- Stands on a lantern's tank and gives the moving glass carrier its landing place. Datum: the flat top of the tank's round boss.
- The boss is 44.0 mm across and 4.5 mm high, with a small radius at its foot.
- The carrier is a flat plate with a 31 mm central hole. It lands 10 mm above the datum with about 7 N, and may arrive 2 mm off centre.
- A wire loop hangs through the middle and needs a 24.5 mm opening. When the carrier is tipped, the loop's 2 mm nose pulls up against the collar from below with 2 N, 15 to 17 mm in front of the axis.
- A 2 mm key shaft, already fitted, leaves radially with its axis 1 mm above the datum. It must turn freely.
- Indoor use; 50,000 needed yearly.

The carrier needs a flat landing and something to steer it there. I draw both in one cup of 0.4 mm DC01 and cut off its top.

A tapered throat stands 2.6 mm above the landing face. It is about 26.3 mm across at the top and 29.8 mm at its base, so a 31 mm hole arriving 2 mm off centre still finds it. The 0.8 mm bend at the base runs out to 30.7 mm across, so the hole ends with about 0.17 mm clearance a side. The throat's bore is 25.4 mm at its narrowest, which passes the loop.

The flat round the throat also gives the loop's nose a face to catch under. The skirt's 44.2 mm bore slips over the boss for spot welding.

A 3 mm notch runs up from the lower edge, so the collar drops over the fitted key shaft and leaves it 0.5 mm free.

The part in FreeCAD (millimetres):

```python
"""Collar. Z = 0 is the landing face, 10 mm above the datum (the boss's top).

TANK_TOP, BOSS_TOP and COLLAR_TOP are heights above the lantern's foot.
"""

from math import copysign, sin, tan
import FreeCAD as App
import Part
from FreeCAD import Vector

T = 0.4
TANK_TOP = 48.5
BOSS_TOP = 53
COLLAR_TOP = 63
COLLAR_R = 22.5
THROAT_R = 12.9
THROAT_H = 3
COLLAR = [(THROAT_R, THROAT_H, 0), (THROAT_R + 2, 0, 2 * T), (17.8, 0, 2), (COLLAR_R, -4.5, 6), (COLLAR_R, TANK_TOP + T - COLLAR_TOP, 0)]
KEY_D = 2


def shifted(rows, d):
    """The rows moved d to their right."""
    ways = [(Vector(*b[:2]) - Vector(*a[:2])).normalize() for a, b in zip(rows, rows[1:])]
    moved = []
    for (x, y, r), u, v in zip(rows, ways[:1] + ways, ways + ways[-1:]):
        mitre = (u + v) * (d / (1 + u.dot(v)))
        moved.append((x + mitre.y, y - mitre.x, r and max(r + d * copysign(1, u.cross(v).z), 0)))
    return moved


def outline(across, rows):
    """The upright face within rows of (distance across, z, radius); the first of them is a sharp corner."""
    points = [across * x + Vector(0, 0, z) for x, z, r in rows]
    edges = []
    last = points[0]
    for a, corner, c, row in zip(points, points[1:], points[2:] + points[:1], rows[1:]):
        r = row[2]
        if not r:
            edges.append(Part.LineSegment(last, corner).toShape())
            last = corner
            continue
        back = (a - corner).normalize()
        ahead = (c - corner).normalize()
        half = back.getAngle(ahead) / 2
        reach = r / tan(half)
        start = corner + back * reach
        middle = corner + (back + ahead).normalize() * (r / sin(half) - r)
        end = corner + ahead * reach
        edges.append(Part.LineSegment(last, start).toShape())
        edges.append(Part.Arc(start, middle, end).toShape())
        last = end
    edges.append(Part.LineSegment(last, points[0]).toShape())
    return Part.Face(Part.Wire(edges))


def strip(rows, t=T):
    """Section of a sheet that lies to the right of the rows."""
    return outline(Vector(1, 0, 0), rows + shifted(rows, t)[::-1])


KEY_Z = BOSS_TOP + KEY_D / 2
KEY_NOTCH = [(-1.5, -15, 0), (-1.5, KEY_Z + 1.5 - COLLAR_TOP, 1.4), (1.5, KEY_Z + 1.5 - COLLAR_TOP, 1.4), (1.5, -15, 0)]

collar = strip(COLLAR).revolve(Vector(0, 0, 0), Vector(0, 0, 1), 360)
collar = collar.cut(Part.makeCylinder(COLLAR_R, THROAT_H, Vector(0, 0, THROAT_H - T)))
collar = collar.cut(outline(Vector(0, 1, 0), KEY_NOTCH).extrude(Vector(COLLAR_R + 1, 0, 0)))

result = collar
Part.show(result)
```
